A relief valve in a pump opens when pressure overcomes a spring. This part backs the spring and sets its force on the test stand. Datum: the rear end of the valve's body.

- Body: hardened steel, threaded M12 × 1 from the datum to 9.5 mm in, bored 11 mm beyond.
- Spring: 10.6 mm outside, 2.1 wire, 50 N/mm. Its end sits 7 mm in from the datum at the normal setting, with 278 N.
- At full flow the force reaches about 295 N.
- The valve's tail slides in a close pocket, so nothing may stand out past the datum.
- It is turned from the rear with a hand key, in steps fine enough for 10 bar; 1 N on the spring is worth 1.1 bar.
- Works in oil, at up to 345 bar behind it and about 10 bar at the spring. The thread must seal between the two and keep its setting.
- 12,000 a year.

A headless screw fits the thread: 6 mm long, it ends 1 mm inside the body at the normal setting. That leaves room to back it off: a spring 10% strong needs 28 N less, which is 0.56 mm, and a 7 mm screw, level with the body at the normal setting, would then stand out that far. One turn moves it 1 mm, which is 50 N or about 55 bar, so 10 bar takes a fifth of a turn. It can go 2.5 mm further in before the thread ends.

The front face is flat, 10.6 mm across inside its bevel, which covers the spring's end. A 5 mm hexagon socket, 2.5 deep, takes the key. The drilled hole below it goes 0.5 mm deeper, so the broach has room for its chips, and 2 mm of steel is left behind the spring.

The spring's 295 N is the smaller load: 335 bar more behind the screw than in front, on 113 mm², pushes it in with 3.8 kN. The screw's 4.6 mm of full thread has about 118 mm² to shear, so it sees 32 N/mm², and the 2 mm behind the socket bends at about 60 N/mm². Free-cutting steel will do, unhardened. Thread-locking compound, put on before the screw goes in and left to cure once the force is set, seals the thread and keeps the setting. The screw is turned from bar, its socket broached, and tumbled to clear burrs that could reach the valve's seat.

CAD program (OpenSCAD, mm):

```openscad
// Relief adjuster. z runs to the rear; the datum, the rear end of the valve's body, is at z = 45.5.

$fn = 96;
eps = 0.01;

M12_FINE_D = 12;
DRILL_POINT = 140;
CARTRIDGE_L = 45.5;
ADJUSTER_Z = 38.5;
ADJUSTER_END = CARTRIDGE_L - 1;  // room to back it off for a strong spring
ADJUSTER_SOCKET = [5, 2.5];
RELIEF_ADJUSTER = [
    [10.6, ADJUSTER_Z],
    [M12_FINE_D, ADJUSTER_Z + 0.7],
    [M12_FINE_D, ADJUSTER_END - 0.7],
    [10.6, ADJUSTER_END]
];

// The solid of revolution of a closed profile of [diameter, z].
module turned(profile) {
    rotate_extrude()
        polygon([for (p = profile) [p[0] / 2, p[1]]]);
}

// A turned profile, closed along its axis.
module spun(profile) {
    turned(concat(
        [[0, profile[0][1]]],
        profile,
        [[0, profile[len(profile) - 1][1]]]
    ));
}

// The room of a drilled hole, down from z = 0.
module drilled(d, depth, point = DRILL_POINT) {
    turned([
        [0, eps],
        [d, eps],
        [d, -depth],
        [0, -depth - d / 2 * tan(90 - point / 2)]
    ]);
}

// A hexagon socket, down from z = 0.
module socket(across, depth) {
    translate([0, 0, -depth])
        cylinder(h = depth + eps, d = across / cos(30), $fn = 6);
}

module adjuster() {
    across = ADJUSTER_SOCKET[0];
    depth = ADJUSTER_SOCKET[1];

    difference() {
        spun(RELIEF_ADJUSTER);
        translate([0, 0, ADJUSTER_END]) {
            socket(across, depth);
            // half a facet round, so that no corner of the bore touches the socket's flats
            rotate(180 / $fn)
                drilled(across, depth + 0.5);
        }
    }
}

adjuster();
```
